We need 100,000 a year of a toy quadcopter's main frame, which covers the board, holds the motors and carries a guard 102 mm across. Heights are from the ground. Four 6 mm motor cans stand 26.6 mm out on two square axes, tops at 14.2 mm. Their 35 mm propellers turn at 20.8 mm, on 2.9 mm hubs from 14.7 mm up; assemblers must see which axis has the clockwise pair. The board's top is at 10.0 mm; through its 2.5 mm holes, 17 mm out on the same axes, a lower shell is held. A 4.4 × 3.4 mm charge socket faces out on a diagonal. The lower guard ring's face is at 13.2 mm; its four pegs, in line with the motors, are 3 mm long, 2.3 × 1.7 mm at the tip and 2.8 × 2.2 mm over the first 1.2 mm. The guard must survive a 1.5 m fall on edge, and lamplight should show through.

A fall on edge strains the guard by an estimated 6.5 to 7.5%, so the frame is PP impact copolymer, which yields at about 9%. Dyed and about 0.8 to 1 mm thick, it also glows. Moulding makes roof, pods, spokes, posts and upper ring in one piece.

Each can is pressed into a 5.95 mm bore up to a lip with a 4.2 mm hole, which clears the hub. The bore is held between 5.87 and 5.95 mm. A notch in the rim clears the charge socket.

The spokes are channels open downward, about 6.5 mm wide at the pod and 4.7 mm at the rim. They sweep up into the ring and leave the blade tips 2.1 mm. The posts stand at their ends and have sockets of 2.5 × 1.9 mm, in which the pegs' thicker roots melt under ultrasound. Spigots of 2.4 mm pass through the board and take 1.4 mm screws. A pip under two spokes marks the clockwise rotors.

The part in CadQuery (millimetres):

```python
"""Upper frame."""

from math import atan, cos, radians, sin, tan
import cadquery as cq

DRAFT = 1
SHUT = 3  # lean of the edges of windows and gaps, where a mould's halves shut on each other
skin, flank_skin, roof_skin = 0.8, 0.9, 1  # wall of lower shell and rings, of the upper frame's flanks, and of its roof
edge_r = 0.3  # blend on roof, pods and spokes
guard_d, ring_w, ring_h = 102, 3.8, 3.3
ring_r = (guard_d - ring_w) / 2
ring_in, ring_out = ring_r - ring_w / 2, guard_d / 2
lower_rim, upper_rim = 13.2, 22.3  # the open sides of the two rings face each other
post_w, post_web, post_plate = 4.3, 3.6, 1
tenon_size = (2.5, 1.9)
spoke_root, spoke_knee = (29, 13), (45.2, 15.9)  # radius and height of its back
spoke_keel = (29.7, 7.9), (ring_in, 11.8)
spoke_w, spoke_sweep = (6.6, 4.7), 3
spoke_solid, spoke_hollow = 31.6, 33.5  # radii between which its channel deepens
pip_d = 1
pip_h = 0.3
spoke_pip = 40
motor_at, motor_d, motor_l, motor_z = 26.6, 6, 12, 2.2
motor_top = motor_z + motor_l
motor_grip = 0.05
pod_d, pod_foot, pod_top = 8.6, 6.3, 13.6
collar_d, collar_top, collar_hole = 7.8, 15.4, 4.2
flank_r, waist, star_tip = 18.4, 12.3, 25
roof_z = 16.8
dome_r = 23
board_z, board_t = 9.2, 0.8
board_top = board_z + board_t
screw_at = 17
spigot_d = 2.4
spigot_z = 8.6
FLIGHT = 45
socket_size = (4.6, 4.4, 3.4)


def post(d, z0, z1, draft=DRAFT):
    """A round boss or pin, d across at z0, that narrows toward z1."""
    at, way, h = cq.Vector(0, 0, z0), cq.Vector(0, 0, 1 if z1 > z0 else -1), abs(z1 - z0)
    if draft:
        solid = cq.Solid.makeCone(d / 2, d / 2 - h * tan(radians(draft)), h, at, way)
    else:
        solid = cq.Solid.makeCylinder(d / 2, h, at, way)
    return cq.Workplane(obj=solid)


def pad(length, width, z0, z1, x=0, lean=DRAFT):
    """An oblong rib, pad or pocket that narrows toward z1."""
    return cq.Workplane("XY", origin=(x, 0, z0)).rect(length, width).extrude(z1 - z0, taper=lean)


def turned(*points):
    """A solid of revolution about z, through (radius, z)."""
    return cq.Workplane("XZ").polyline(points).close().revolve(360, (0, 0, 0), (0, 1, 0))


def around(body, radius, count=4, start=0):
    """Copies of a body, spaced evenly about z."""
    shape = body.val()
    return cq.Workplane("XY").polarArray(radius, start, 360, count).eachpoint(lambda loc: shape.moved(loc))


def star(inset, z0, z1, lean):
    """The four-pointed body between two heights."""
    flank = post(2 * (flank_r + inset), z0, z1, -lean)
    return post(2 * star_tip, z0, z1, 0).cut(around(flank, waist + flank_r, start=45))


def lens(base, rim, pole):
    """What lies between a flat base and the domed roof or belly."""
    sag = pole - rim
    r = (dome_r**2 + sag**2) / (2 * sag)
    half = atan(sag / dome_r)
    return (
        cq.Workplane("XZ")
        .moveTo(0, pole)
        .lineTo(0, base)
        .lineTo(motor_at, base)
        .lineTo(motor_at, rim)
        .lineTo(dome_r, rim)
        .threePointArc((r * sin(half), pole - r * (1 - cos(half))), (0, pole))
        .close()
        .revolve(360, (0, 0, 0), (0, 1, 0))
    )


def ring(rim, inset=0):
    """A guard ring with its flat side at rim and its round back up; with inset, its channel."""
    half, straight = ring_w / 2 - inset, ring_h - ring_w / 2
    lean = straight * tan(radians(1.5 * DRAFT))
    a, b = (ring_r - half + lean, rim + straight), (ring_r + half - lean, rim + straight)
    return (
        cq.Workplane("XZ")
        .moveTo(*b)
        .lineTo(ring_r + half, rim)
        .lineTo(ring_r - half, rim)
        .lineTo(*a)
        .tangentArcPoint(b, relative=False)
        .close()
        .revolve(360, (0, 0, 0), (0, 1, 0))
    )


def keel(x):
    """A point of the spokes' lower edge."""
    (x0, z0), (x1, z1) = spoke_keel
    return x, z0 + (z1 - z0) * (x - x0) / (x1 - x0)


def spoke_sides(inset=0):
    x0, (w0, w1) = spoke_root[0], (w / 2 - inset for w in spoke_w)
    return (
        cq.Workplane("XY", origin=(0, 0, pod_foot))
        .polyline([(x0 - 1, -w0), (ring_r, -w1), (ring_r, w1), (x0 - 1, w0)])
        .close()
        .extrude(upper_rim + 2 - pod_foot, taper=0.7)
    )


def inside_guard():
    """The cone that the spokes end on, just clear of the lower ring."""
    return turned(
        (0, 0),
        (ring_in - upper_rim * tan(radians(SHUT)), 0),
        (ring_in, upper_rim),
        (ring_in + skin / 2, upper_rim),
        (ring_in + skin / 2, 2 * upper_rim),
        (0, 2 * upper_rim),
    )


def spoke_back(x):
    """The height of a spoke's back."""
    (x0, z0), (x1, z1) = spoke_root, spoke_knee
    return z0 + (z1 - z0) * (x - x0) / (x1 - x0)


def spoke():
    """The spoke along +x: solid at the pod, then a channel, open downward, that sweeps up into the upper ring."""
    x0, (x1, z1), end = spoke_root[0], spoke_knee, ring_in - 0.5 - skin
    side = cq.Workplane("XZ", origin=(0, pod_d, 0))
    channel = (
        side.polyline([
            (x0, pod_foot), (end, pod_foot), (end - 0.2, z1 + 0.2), (x1, z1 - 0.7),
            (spoke_hollow, spoke_back(spoke_hollow) - skin), (spoke_solid, board_top), (x0, board_top),
        ])
        .close()
        .extrude(2 * pod_d)
        .intersect(spoke_sides(flank_skin))
    )
    return (
        side.polyline([
            keel(x0), keel(ring_r), (ring_r, upper_rim + 1.3), (ring_in + 0.2, upper_rim + 1.3),
            (ring_in - 0.6, upper_rim + 0.1), spoke_knee, spoke_root,
        ])
        .close()
        .extrude(2 * pod_d)
        .edges(cq.selectors.NearestToPointSelector((x1, 0, z1)))
        .fillet(spoke_sweep)
        .intersect(spoke_sides())
        .edges()
        .filter(lambda e: abs(e.Center().y) > 1 and x0 + 1 < e.Center().x < ring_in - 0.5 and e.Center().z > spoke_root[1])
        .fillet(edge_r)
        .intersect(inside_guard())
        .cut(channel)
    )


def guard_post():
    """The T-shaped post between the rings, on +x."""
    return (
        pad(2 * post_plate, post_w, upper_rim, lower_rim, x=ring_out, lean=0.6)
        .union(pad(ring_w + 1, post_web, upper_rim, lower_rim, x=ring_r - 1, lean=0.6))
        .intersect(post(guard_d, upper_rim, lower_rim, 0.6))
        .cut(post(2 * ring_in - skin, upper_rim, lower_rim, SHUT))  # the web ends within the spoke's end wall
    )


def socket_notch():
    notch = pad(4, socket_size[1] + 0.8, board_top - 1, board_top + socket_size[2] + 0.25, x=waist, lean=SHUT)
    return notch.rotate((0, 0, 0), (0, 0, 1), FLIGHT)


def pod_room():
    """What each spoke's root leaves free for the board and the lower pod."""
    return post(pod_d + 0.3, board_top, 0, -SHUT)


def tenon(top):
    """The socket in a post."""
    return (
        cq.Workplane("XY", origin=(0, 0, lower_rim))
        .placeSketch(cq.Sketch().rect(*tenon_size).vertices().fillet(0.4))
        .extrude(top - lower_rim, taper=0.6)
    )


def make_upper_frame():
    """Roof shell with the motor collars, spokes, posts and upper ring, in one moulding. Each can is pressed in up to its collar's lip."""
    bore, spigot = (motor_d - motor_grip) / 2, spigot_d / 2
    roof = (
        star(0, board_top, roof_z + 1, 2)
        .intersect(lens(board_top, pod_top, roof_z))
        .edges()
        .filter(lambda e: e.Center().z > pod_top - 0.1 and min(abs(e.Center().x), abs(e.Center().y)) > 2)
        .fillet(edge_r)
    )
    room = (
        star(flank_skin, board_top - 0.01, roof_z, 2)
        .intersect(lens(board_z, pod_top - roof_skin, roof_z - roof_skin))
        .cut(around(post(spigot_d + 0.8, board_top - 0.5, roof_z, -DRAFT), screw_at))
        .cut(around(post(motor_d + 2 * skin, board_top - 0.5, roof_z, -DRAFT), motor_at))
    )
    pod = (
        post(pod_d, board_top, pod_top)
        .edges(">Z")
        .fillet(edge_r)
        .union(post(collar_d, pod_top - edge_r, collar_top, 2))
        .edges(">Z")
        .fillet(2 * edge_r)
    )
    arm = (
        spoke()
        .cut(pod_room().translate((motor_at, 0, 0)))
        .union(pod.translate((motor_at, 0, 0)))
        .union(guard_post())
    )
    channel = ring(upper_rim, skin).cut(
        around(pad(2 * ring_w, post_w + 0.2, upper_rim - 1, upper_rim + ring_h, lean=-DRAFT), ring_r)
    )
    can = turned(
        (0, board_top), (bore + 0.3, board_top), (bore + 0.08, board_top + 0.4), (bore, motor_top - 2.8), (bore, motor_top),
        (collar_hole / 2, motor_top), (collar_hole / 2, collar_top), (0, collar_top),
    )
    # spigots, with pilot holes for 1.4 mm screws
    pin = turned((0, board_top), (spigot, board_top), (spigot - 0.02, spigot_z + 0.4), (spigot - 0.2, spigot_z), (0, spigot_z))
    pilot = turned((0, spigot_z), (0.7, spigot_z), (0.56, spigot_z + 0.3), (0.51, spigot_z + 4.9), (0, spigot_z + 4.9))
    pip = post(pip_d, spoke_back(spoke_pip) - skin / 2, spoke_back(spoke_pip) - skin - 2 * pip_h, 5)
    return (
        ring(upper_rim)
        .cut(channel)
        .union(around(arm, 0))
        .union(roof)
        .cut(room)
        .cut(around(can, motor_at))
        .union(around(pin, screw_at))
        .cut(around(pilot, screw_at))
        .cut(around(tenon(upper_rim + 1), ring_r))
        .union(around(pip, spoke_pip, 2, 90))
        .cut(socket_notch())
    )


result = make_upper_frame()
```
